This part carries a 750 W servo motor on its machine. Stations run rearward from the mounting face; y is up.

- Machine: 80 square, pilot 70 h7 reaching 3 forward, four 6.6 holes on a 90 circle at 45°.
- Ball bearing: 47 outside, station 2 to 14, sliding, 544 N sideways. A 46.4 × 40 wave washer works at 1.5 high in front of it. The shaft there is 24.6.
- Stator body: face at 11, register bore 74.4, floor at 15.7, O-ring 72 × 1.5. A 0.5 heat pad, 49 to 73.4 across, lies on that floor and brings most of 55 W.
- Four M4 tie screws at (21.8, 36.5) and its quarter turns, tips at 1, 2 kN each.
- Dowel 4 at (21, -35.4), tip at 7.
- Earth pin 2.2 at (34.5, 20.5), tip at 3: clamp it, and seal it with a 3 × 1 O-ring.

Coolant splashes: IP65, though not at the shaft's gap. 30,000 a year.

The flange has to hold a bearing true to the pilot and pass heat to the machine. At 30,000 a year I die-cast it in A380 and turn both sides.

The bearing seat is 47, with its floor at 0.5 to give the washer its 1.5. The spigot ends at 15.3, which squeezes the pad to 0.4. Between bearing boss and spigot a solid ring would be thick and slow to freeze, so I core it 13.3 deep and leave twelve ribs, 3.5 thick at their ends. They stiffen the boss and carry heat forward. Under the O-ring groove 1.6 remains.

The sides lean 1° both ways from the plate's rear face at station 8, where the die parts. The tie threads run right through, which gives each screw 10 mm of thread. An M3 hole from the side meets the earth pin at station 5.5 for a set screw, and a shallow 5.2 counterbore takes its O-ring. The screw goes in with thread lock, which keeps the earth tight and stops coolant that would pass the O-ring through the M3 thread. Bolt holes are broken 0.3 at both mouths.

The part in FreeCAD (millimetres):

```python
"""Front flange."""

import FreeCAD as App
import Part
from FreeCAD import Vector
from math import radians, tan

frame = 80
arm_half = 25.7
recess_r = 6.3
edge_r = 1
arm_draft = 1
tie_at = (21.8, 36.5)  # one tie screw; the pattern turns with the frame
core_at, core_draft = (-21, 35.4), 1.5  # a corner hole, likewise: two of its four places are cored, and a third takes the dowel
tie_d = 4
m3 = 3
pitch = {2: 0.4, 3: 0.5, 4: 0.7}
lead_in, edge_break = 0.5, 0.3
slip = 0.04  # play of the spigot in the stator body's register
body_z = 11
seal_d = 72
seal_room_d, seal_width = 74.4, 2
spigot_h = 4.3
plate_t, plate_r = 8, 6
flange_draft = 1
pilot_d, pilot_h = 70, 3
bolt_circle, bolt_hole = 90, 6.6
bolt_mouth = bolt_hole + 2 * edge_break
shaft_hole = 26
tie_mouth = 4.8
pocket_d, pocket_floor_z, pocket_draft = (54, 69), 2, 3
rib_t, ribs = 3.5, 12
seal_groove_z = 12
corner_core = (5, 7.5)  # across, deep
earth_bore = 2.5
earth_seal_room = (5.2, 0.75)
earth_screw_z = 5.5
earth_thread = 6.5
earth_mouth = m3 + 2 * edge_break
front_bearing, front_bearing_z = (25, 47, 12, 32), 2
washer_gap = 1.5
lobe_at = (-20.5, 34.5)
earth_z = 3
flange_dowel_hole = (4.1, 7.5)
half = frame / 2
recess_root = arm_half + (half - arm_half) * tan(radians(arm_draft))
SIDEWAYS = App.Rotation(Vector(0, 1, 0), 90)  # for what is drilled from the side at +x


def four_times(*points):
    """The points, and their copies at each quarter turn."""
    return [(x * c - y * s, x * s + y * c) for c, s in ((1, 0), (0, 1), (-1, 0), (0, -1)) for x, y in points]


core_places = four_times(core_at)
dowel_at, earth_at = core_places[2], four_times(lobe_at)[3]


def turned(*points):
    """A body of revolution about z through (diameter, z)."""
    profile = [Vector(d / 2, 0, z) for d, z in points]
    face = Part.Face(Part.makePolygon(profile + profile[:1]))
    return Part.makeSolid(face.revolve(Vector(0, 0, 0), Vector(0, 0, 1), 360))


def drafted(d, length, angle):
    """The diameter at the far end of a face that narrows by its draft."""
    return d - 2 * length * tan(radians(angle))


def drilled_hole(d, depth):
    """Blind, with the drill's point; from z = 0 down."""
    return turned((0, 0), (d, 0), (d, -depth), (0, -depth - 0.3 * d))


def tapped_hole(d, depth):
    """Blind, drilled two pitches deeper than its thread; from z = 0 down."""
    core, drilled = d - pitch[d], depth + 2 * pitch[d]
    return turned((0, 0), (d, 0), (d, -depth), (core, -depth), (core, -drilled), (0, -drilled - 0.3 * core))


def rounded_outline(points, radii, z, inset):
    """A counterclockwise outline with rounded corners, moved inwards; hollow corners have negative radii."""
    points = [Vector(x, y, z) for x, y in points]
    arcs = []
    for i, (point, r) in enumerate(zip(points, radii)):
        before = point - points[i - 1]
        after = points[(i + 1) % len(points)] - point
        n1 = Vector(-before.y, before.x, 0).normalize()
        n2 = Vector(-after.y, after.x, 0).normalize()
        centre = point + (n1 + n2) * (r / (1 + n1.dot(n2)))
        arcs.append([centre - n * (r - inset) for n in (n1, (n1 + n2).normalize(), n2)])
    edges = []
    for i, arc in enumerate(arcs):
        edges.append(Part.LineSegment(arcs[i - 1][2], arc[0]).toShape())
        edges.append(Part.Arc(*arc).toShape())
    return Part.Wire(edges)


def plate_section(z, inset=0.0):
    return rounded_outline(four_times((half, half)), [plate_r] * 4, z, inset)


def frame_section(z, inset=0.0):
    points = four_times((half, arm_half), (recess_root, recess_root), (arm_half, half))
    return rounded_outline(points, [edge_r, -recess_r, edge_r] * 4, z, inset)


def flange_plate():
    """The square plate and the step behind it; both lean away from the plate's rear face."""
    slope = tan(radians(flange_draft))
    plate = Part.makeLoft([plate_section(plate_t), plate_section(0, plate_t * slope)], True, True)
    plate = plate.makeChamfer(edge_break, [e for e in plate.Edges if e.CenterOfMass.z < 0.01])
    step = Part.makeLoft([frame_section(plate_t), frame_section(body_z, (body_z - plate_t) * slope)], True, True)
    return plate.fuse(step).removeSplitter()


def flange_pockets(top_z):
    """The ring of pockets between bearing boss and spigot, parted by ribs."""
    lean = (top_z - pocket_floor_z) * tan(radians(pocket_draft))
    rise = (body_z + spigot_h - pocket_floor_z) * tan(radians(pocket_draft))
    inner, outer = pocket_d[0] + 2 * rise, pocket_d[1] - 2 * rise
    ring = turned((inner, pocket_floor_z), (outer, pocket_floor_z), (outer + 2 * lean, top_z), (inner - 2 * lean, top_z))
    middle = sum(pocket_d) / 4
    sections = []
    for z, inset in ((pocket_floor_z, 0), (top_z, lean)):
        x = (pocket_d[1] - pocket_d[0]) / 2 - inset
        y = rib_t / 2 + rise - inset
        sections.append(Part.makePolygon([
            Vector(middle - x, -y, z), Vector(middle + x, -y, z), Vector(middle + x, y, z),
            Vector(middle - x, y, z), Vector(middle - x, -y, z)]))
    rib = Part.makeLoft(sections, True, True)
    pockets = ring.cut([rib.rotated(Vector(0, 0, 0), Vector(0, 0, 1), i * 360 / ribs) for i in range(ribs)])
    return [pocket.makeFillet(1, [e for e in pocket.Edges if e.CenterOfMass.z < top_z - 0.01]) for pocket in pockets.Solids]


def corner_cores(places, size, top_z):
    """Tapered holes from top_z down that take the thickness out of a casting's corners."""
    d, depth = size
    return [Part.makeCone(drafted(d, depth, core_draft) / 2, d / 2, depth, Vector(x, y, top_z - depth)) for x, y in places]


spigot_d, end = seal_room_d - slip, body_z + spigot_h
seat_d, seat_floor = front_bearing[1], front_bearing_z - washer_gap
part = flange_plate()
part = part.fuse(turned((0, 0), (0, -pilot_h), (pilot_d - 0.6, -pilot_h), (pilot_d, 0.3 - pilot_h), (pilot_d, 0))).removeSplitter()
# spigot with its O-ring groove, bearing seat and pockets
part = part.fuse(turned(
    (0, body_z), (spigot_d, body_z), (spigot_d, seal_groove_z), (seal_d, seal_groove_z), (seal_d, seal_groove_z + seal_width),
    (spigot_d, seal_groove_z + seal_width), (spigot_d, end - lead_in), (spigot_d - 2 * lead_in, end), (0, end))).removeSplitter()
part = part.cut(turned(
    (0, -pilot_h), (shaft_hole + 2 * edge_break, -pilot_h), (shaft_hole, edge_break - pilot_h), (shaft_hole, seat_floor), (seat_d, seat_floor),
    (seat_d, end - lead_in), (seat_d + 2 * lead_in, end), (0, end)))
part = part.cut(flange_pockets(end + 1))
part = part.cut(corner_cores(core_places[:2], corner_core, body_z))

# both mouths are broken
bolt = turned((0, 0), (bolt_mouth, 0), (bolt_hole, edge_break), (bolt_hole, plate_t - edge_break), (bolt_mouth, plate_t), (0, plate_t))
bolt = bolt.translated(Vector(bolt_circle / 2, 0, 0))
part = part.cut([bolt.rotated(Vector(0, 0, 0), Vector(0, 0, 1), angle) for angle in (45, 135, 225, 315)])

tie_places = [Vector(x, y, 0) for x, y in four_times(tie_at)]
part = part.cut([Part.makeCylinder(tie_d / 2, body_z, place) for place in tie_places])
part = part.cut([Part.makeCone(tie_mouth / 2, tie_d / 2, (tie_mouth - tie_d) / 2, place) for place in tie_places])

# holes for the dowel, the earth pin, its O-ring and its set screw
part = part.cut(drilled_hole(*flange_dowel_hole).translated(Vector(*dowel_at, body_z)))
part = part.cut(drilled_hole(earth_bore, body_z - earth_z + lead_in).translated(Vector(*earth_at, body_z)))
part = part.cut(Part.makeCylinder(earth_seal_room[0] / 2, earth_seal_room[1], Vector(*earth_at, body_z - earth_seal_room[1])))
screw_place = App.Placement(Vector(half, earth_at[1], earth_screw_z), SIDEWAYS).toMatrix()
part = part.cut(tapped_hole(m3, earth_thread).transformed(screw_place))
part = part.cut(Part.makeCone(m3 / 2, earth_mouth / 2, edge_break, Vector(0, 0, -edge_break)).transformed(screw_place))

result = part.removeSplitter()
Part.show(result)
```
